Technicians reach a robot's plugs and power board through an opening in its curved rear cover. We need the lid, 300 a year.

- Opening: 200 x 340 mm, corner radius 25, seen square to a plane whose top leans 7° toward the robot's rear. Its middle is on the cover's centreline, 465 mm above the floor.
- The lid must continue the cover's outer surface, which is supplied as a surface file.
- A frame behind the opening gives a seat 4.2 mm below that surface. It is open over the middle 172 x 282 mm.
- M4 threaded inserts in the frame, square to the outer surface. Their axes meet that surface, from the opening's middle, 70 mm to each side, 152 below and 159 above.
- The lower part lets in cooling air: at least 2,400 mm² open, and no finger may pass.
- No screw head may stand out.

The lid has to match a double-curved cover, so it is formed the same way as such a cover is: vacuum formed ABS, 4 mm thick, which brings it within 0.2 mm of flush on a seat 4.2 mm down.

It is 198.4 x 338.4 mm, for an even 0.8 mm gap that hides small forming errors. The corner radius shrinks with it to 24.2 mm, so the gap stays even round the corners.

Five slots, 90 x 6 mm at 13 mm pitch, lie low in the lid. Together they open about 2,660 mm², and 6 mm keeps fingers out. All five lie over the frame's open middle, so none is blocked.

The four screw holes are countersunk first, in a jig. The blank is then screwed down through them while slots and outline are routed, so the edge is true to the screws.

CAD program (CadQuery, mm):

```python
"""Hatch. Seen from the rear, x is right, y up and z out; the origin is in line with the opening's middle, 91 mm inside the outer surface.

The skin and HATCH_SCREW_Z are given in the robot's axes, with z up from the floor.
"""

import math
import cadquery as cq

WALL = 4  # formed ABS
DRAFT = 2.6  # of the cover, at its seam
SEAM_TILT = 7  # the seam, which is the cover's front edge, leans back
PAST_SEAM = 16  # how far a skin runs on behind its seam, as trim
SHELL_Z = 224
REAR_SHELL = (
    (190, 231, 273, 2.25), (224, 231, 268, 2.25), (280, 229, 259, 2.25), (345, 226, 247, 2.3), (400, 222, 236, 2.3),
    (480, 217, 220, 2.35), (580, 212, 199, 2.4), (700, 208, 174, 2.4), (800, 204, 153, 2.4), (880, 198, 136, 2.4),
    (940, 187, 120, 2.35), (985, 169, 103, 2.3), (1020, 139, 81, 2.3), (1045, 102, 58, 2.25), (1060, 67, 38, 2.25),
    (1071, 10, 5, 2.25))
SEAM = cq.Plane((0, 0, SHELL_Z), (1, 0, 0), (0, -math.cos(math.radians(SEAM_TILT)), math.sin(math.radians(SEAM_TILT))))


def row_at(rows, share):
    """The row at that share of the way up, on a smooth curve through the given rows."""
    run = [0]
    for low, high in zip(rows, rows[1:]):
        run.append(run[-1] + math.dist(low[:2], high[:2]))
    rates = [[(b - a) / (end - start) for a, b in zip(low, high)] for low, high, start, end in zip(rows, rows[1:], run, run[1:])]
    slopes = [rates[0]]
    for k in range(1, len(rows) - 1):
        weight = (run[k + 1] - run[k]) / (run[k + 1] - run[k - 1])
        slopes.append([a * weight + b * (1 - weight) for a, b in zip(rates[k - 1], rates[k])])
    slopes.append(rates[-1])
    k = min(max(sum(start <= share * run[-1] for start in run) - 1, 0), len(rows) - 2)
    step = run[k + 1] - run[k]
    t = (share * run[-1] - run[k]) / step
    return [(1 + 2 * t) * (1 - t) ** 2 * a + t * (1 - t) ** 2 * step * p + t * t * (3 - 2 * t) * b + t * t * (t - 1) * step * q
            for a, b, p, q in zip(rows[k], rows[k + 1], slopes[k], slopes[k + 1])]


def crown(share):
    """How much of the draft falls upright: none on the flanks, all at the top of the dome."""
    return share ** 8


def skin_point(share, turn):
    """A point of the outer skin; turn runs from 0 at the left seam to 180 at the right, seen from the rear."""
    z, half, reach, fullness = row_at(REAR_SHELL, share)
    across, out = math.cos(math.radians(turn)), math.sin(math.radians(turn))
    radius = (abs(across) ** fullness + abs(out) ** fullness) ** (-1 / fullness)
    y = reach * radius * out
    lean = y * math.tan(math.radians(DRAFT))
    seam = (z - SHELL_Z) * math.tan(math.radians(SEAM_TILT))
    return cq.Vector((half - lean) * radius * across, seam + y, z - lean * crown(share))


def skin_normal(share, turn):
    point = skin_point(share, turn)
    along, up = skin_point(share, turn + 0.01) - point, skin_point(share + 0.0001, turn) - point
    return along.normalized().cross(up.normalized()).normalized()


def bisect(rising, low, high):
    for _ in range(30):
        middle = (low + high) / 2
        low, high = (low, middle) if rising(middle) > 0 else (middle, high)
    return low


def on_skin(x, z):
    """The plane that touches the skin at that place: its x is level, its z points out."""
    share = bisect(lambda s: row_at(REAR_SHELL, s)[0] - z, 0, 1)
    turn = bisect(lambda t: x - skin_point(share, t).x, 0, 180)
    normal = skin_normal(share, turn)
    return cq.Plane(skin_point(share, turn), cq.Vector(0, 0, 1).cross(normal), normal)


def skin_body(depth=0):
    """The half body that lies that deep under the skin, lofted through level sections."""
    levels, spots = 48, 28
    flare = PAST_SEAM * math.tan(math.radians(DRAFT))
    sections = []
    for level in range(levels + 1):
        places = [(level / levels, 180 * k / spots) for k in range(spots + 1)]
        points = [skin_point(*place) - skin_normal(*place) * depth for place in places]
        rise = flare * crown(level / levels)
        if level in (0, levels):
            points = [cq.Vector(p.x, p.y, points[0].z - rise * abs(p.y - points[0].y) / PAST_SEAM) for p in points]
        corners = [points[-1], points[-1] + cq.Vector(-flare, -PAST_SEAM, rise),
                   points[0] + cq.Vector(flare, -PAST_SEAM, rise), points[0]]
        curve = cq.Edge.makeSpline(points, parameters=list(range(spots + 1)))
        lines = [cq.Edge.makeLine(start, end) for start, end in zip(corners, corners[1:])]
        sections.append(cq.Wire.assembleEdges([curve, *lines]))
    return cq.Solid.makeLoft(sections)


HATCH, HATCH_R, HATCH_UP, HATCH_BACK, HATCH_GAP = (200, 340), 25, 270, 130, 0.8
HATCH_SCREW_X, HATCH_SCREW_Z = 70, (312, 628)
VENT_W, VENT_PITCH = 6, 13
CLEAR = {3: 3.4, 4: 4.5, 5: 5.5, 6: 6.6}  # ISO 273 clearance holes
SINK = {4: 9.4, 6: 13.6}  # countersinks for ISO 10642 heads


def behind(up, back=0):
    """A plane parallel to the seam's, seen from the rear."""
    return cq.Plane(SEAM.toWorldCoords((0, up, -back)), (-1, 0, 0), SEAM.zDir * -1)


def skin_bore(body, place, diameter, sink):
    """A countersunk hole through a cover; its cone is a spline."""
    depth = (sink - diameter) / 2
    cone = cq.Solid.makeCone(diameter / 2 - 0.5, sink / 2 + 2, depth + 2.5, cq.Vector(0, 0, -depth - 0.5), cq.Vector(0, 0, 1))
    shank = cq.Solid.makeCylinder(diameter / 2, 2 * WALL + 3, cq.Vector(0, 0, -2 * WALL), cq.Vector(0, 0, 1))
    return body.cut(cq.Workplane(obj=cone.transformGeometry(cq.Matrix()).moved(place))).cut(cq.Workplane(obj=shank.moved(place)))


HATCH_PLANE = behind(HATCH_UP, HATCH_BACK)
TO_HATCH = cq.Location(HATCH_PLANE).inverse
HATCH_SCREWS = [cq.Location(on_skin(side * HATCH_SCREW_X, z)) for z in HATCH_SCREW_Z for side in (1, -1)]
HATCH_VENTS = [(0, k * VENT_PITCH - 130) for k in range(5)]  # from the hatch's middle
VENT_LENGTH = 90
HATCH_HOLES = [TO_HATCH * head for head in HATCH_SCREWS]
REACH = 300  # from the hatch's plane out through the skin


def under_hatch(depth):
    """The rear body, that deep under its skin, as the hatch's plane sees it."""
    return cq.Workplane(obj=skin_body(depth).moved(TO_HATCH))


vents = cq.Workplane("XY").pushPoints(HATCH_VENTS).slot2D(VENT_LENGTH, VENT_W).extrude(REACH)

hatch = (
    cq.Workplane("XY")
    .rect(HATCH[0] - 2 * HATCH_GAP, HATCH[1] - 2 * HATCH_GAP)
    .extrude(REACH)
    .edges("|Z")
    .fillet(HATCH_R - HATCH_GAP)
    .intersect(under_hatch(0))
    .cut(under_hatch(WALL))
    .cut(vents)
)
for head in HATCH_HOLES:
    hatch = skin_bore(hatch, head, CLEAR[4], SINK[4])

result = hatch
```
